We need a housing for the right-angle drive in the middle of a dredging auger, 40 a year. It hangs at the front of the robot, where every kilogram counts, and works in slurry at 10 m.

Datum: the crossing of the auger's axis (y) and the motor's axis (z, up).
- The large bevel wheel turns about y and is 123.4 mm over its teeth. It goes in from the side.
- The pinion turns about z, is 87.7 mm over its teeth, and comes in from above with its bearing neck, which seats at z 80.
- A bearing cover closes each side at y ±52. Each has four M6 screws on a 140 mm circle.
- The neck has four M8 screws at x ±60, y ±29.
- Auger paddles sweep past beyond y ±55, outside a radius of 82 mm.

The auger stalls at 280 N m. The gears run in oil that must be drained now and then.

At this number a block milled from 6061-T6 plate beats a casting with its pattern, and it is a third of steel's weight.

The gears set the bores. The cross bore is 126 mm, so the wheel slides in with 1.3 mm all round. The top bore is 90 mm and lets the pinion through with 1.2 mm. The cross bore is turned through in one chucking, which puts both covers, and so both wheel bearings, on one line. The mouths have 1 mm chamfers to ease O-rings in.

The block is 104 mm wide, 3 mm short of the paddles on each side. It is 148 mm long, which leaves 11 mm of wall beside the bore. The two lower corners are rounded to 64 mm, which sheds metal and still leaves about 8 mm outside the M6 threads.

At the stall the wheel's teeth, on average 51 mm from its axis, take 280 / 0.051 = 5.5 kN. The wheel's bearings hand this to the case 80 mm below the neck's seat, so that joint bears 440 N m. With screws 120 mm apart that is about 1.8 kN each, and the force that parts the teeth adds up to 0.4 kN, so the M8 threads are 18 mm deep. An M16 × 1.5 drain sits at the bottom, on the flat between the corners.

The part in FreeCAD (millimetres):

```python
"""Gear case."""

import math
import FreeCAD as App
import Part
from FreeCAD import Vector

SIDES = (-1, 1)  # left, right
PITCH = {3: 0.5, 4: 0.7, 5: 0.8, 6: 1, 8: 1.25, 10: 1.5, 12: 1.75, 16: 2}  # ISO 261 coarse
SMALL = 16
CASE_R, CASE_X, CASE_Y, CASE_TOP, CASE_CORNER, CASE_BORE, NECK_SPIGOT, COVER_CIRCLE = 78, 74, 52, 80, 64, 126, 90, 140
CASE_LEAD_IN = 1  # eases the O-rings in
NECK_SCREWS = [(a * 60, b * 29) for a in SIDES for b in SIDES]


def polar(r, angle):
    return r * math.cos(math.radians(angle)), r * math.sin(math.radians(angle))


def circle_of(d, count, start=0):
    return [polar(d / 2, start + 360 * k / count) for k in range(count)]


def rod(d, z0, z1):
    return Part.makeCylinder(d / 2, z1 - z0, Vector(0, 0, z0))


def drilled(d, depth):
    """A blind hole down from z = 0, with the point of a 140 degree drill."""
    point = d / 2 * math.tan(math.radians(20))
    return rod(d, -depth, 0).fuse(Part.makeCone(0, d / 2, point, Vector(0, 0, -depth - point)))


def core_drill(d):
    return round(d - PITCH[d] + 0.01, 1)


def tapped(d, depth):
    """A blind thread down from z = 0, drilled three pitches deeper."""
    return rod(d, -depth, 0).fuse(drilled(core_drill(d), depth + 3 * PITCH[d])).removeSplitter()


def aside(x, y, z, side):
    """A place y out from the middle on that side, with its own z pointing outward."""
    return App.Placement(Vector(x, side * y, z), App.Rotation(Vector(1, 0, 0), -90 * side))


case = Part.makeBox(2 * CASE_X, 2 * CASE_Y, CASE_R + CASE_TOP, Vector(-CASE_X, -CASE_Y, -CASE_R))
corners = [e for e in case.Edges
           if e.CenterOfMass.z < -CASE_R + 0.01 and abs(e.CenterOfMass.x) > CASE_X - 0.01]
case = case.makeFillet(CASE_CORNER, corners)

case = case.cut(Part.makeCylinder(CASE_BORE / 2, 2 * CASE_Y, Vector(0, -CASE_Y, 0), Vector(0, 1, 0)))
rims = [e for e in case.Edges if isinstance(e.Curve, Part.Circle) and e.isClosed()]
case = case.makeChamfer(CASE_LEAD_IN, rims)

case = case.cut(rod(NECK_SPIGOT, 30, CASE_TOP))
rims = [e for e in case.Edges if isinstance(e.Curve, Part.Circle) and e.CenterOfMass.z > CASE_TOP - 0.01]
case = case.makeChamfer(CASE_LEAD_IN, rims)

neck_thread = tapped(8, 18)
holes = [neck_thread.translated(Vector(x, y, CASE_TOP)) for x, y in NECK_SCREWS]

cover_thread = tapped(6, 12)
for side in SIDES:
    for x, y in circle_of(COVER_CIRCLE, 4, 45):
        place = aside(0, CASE_Y, 0, side) * App.Placement(Vector(x, y, 0), App.Rotation())
        holes.append(cover_thread.transformed(place.toMatrix()))

holes.append(rod(SMALL, -CASE_R, 0))  # M16 x 1.5, the drain; its plug seals on the flat between the corners

result = case.cut(holes).removeSplitter()
Part.show(result)
```
